Two equal beams cross the front of a welding robot's cabinet, one at the floor and one under the deck. The upper one helps to carry the arm.

Positions count from the beam's left end and its underside.

- It fits between two side walls 716 mm apart and is joined to posts 20, 358 and 696 mm from the left.
- Room: 45 mm from front to back, 65 mm high.
- Worst load on the upper beam: 1,400 N downward, midway between two posts.
- Cover panels lie flat against its front face. Each beam takes four M6 screws from the front, 49, 323, 393 and 667 mm along and 21 mm up. The panels come off often, and the back of the beam cannot be reached.
- Indoors, coated with the cabinet.
- 600 a year.

A welded frame wants stock that is straight, cheap and easy to join, so the beam is S235 rectangular tube, sawn to 716 mm. It is 40 × 60 mm with a 2 mm wall and stands upright.

Taken as a simple span of 338 mm between posts, 1,400 N gives 1,400 × 338 / 4 = 118 Nm. On a section modulus of about 6,150 mm³ that is 19 MPa, far below the steel's 235 MPa.

A 2 mm wall holds only two turns of an M6 thread, too few for panels that come off often. The front wall therefore has four 9 mm holes for rivet nuts, which are set from the front. Each hole is countersunk to 10 mm, so the nut's head lies flush and the panel rests flat on the beam.

The same drilled beam serves at the floor and under the deck.

CAD program (CadQuery, mm):

```python
"""Front beam. x counts from its left end, y and z from the middle of its section, so its underside is at z = -30. Its front faces -y."""

import cadquery as cq

WIDTH = 720
SHEET = 2
HALF = WIDTH / 2
INNER = HALF - SHEET
TUBE, BEAM_H, TUBE_T = 40, 60, 2  # the frame
PANEL_SCREW_X, PANEL_SCREW_Z = (35, 309), 21  # the latter above a beam's underside
BEAM_HOLES = [(INNER + side * x, PANEL_SCREW_Z - BEAM_H / 2) for x in PANEL_SCREW_X for side in (-1, 1)]


def box_tube(width, height, length):
    outside = cq.Workplane("YZ").rect(width, height).extrude(length).edges("|X").fillet(2 * TUBE_T)
    hollow = cq.Workplane("YZ").rect(width - 2 * TUBE_T, height - 2 * TUBE_T).extrude(length).edges("|X").fillet(TUBE_T)
    return outside.cut(hollow)


length, height = 2 * INNER, BEAM_H

result = (
    box_tube(TUBE, height, length)
    .copyWorkplane(cq.Workplane("XZ", origin=(0, -TUBE / 2, 0)))
    .pushPoints(BEAM_HOLES)
    .cskHole(9, 10, 90, depth=2 * TUBE_T)  # through the front wall only
)
```
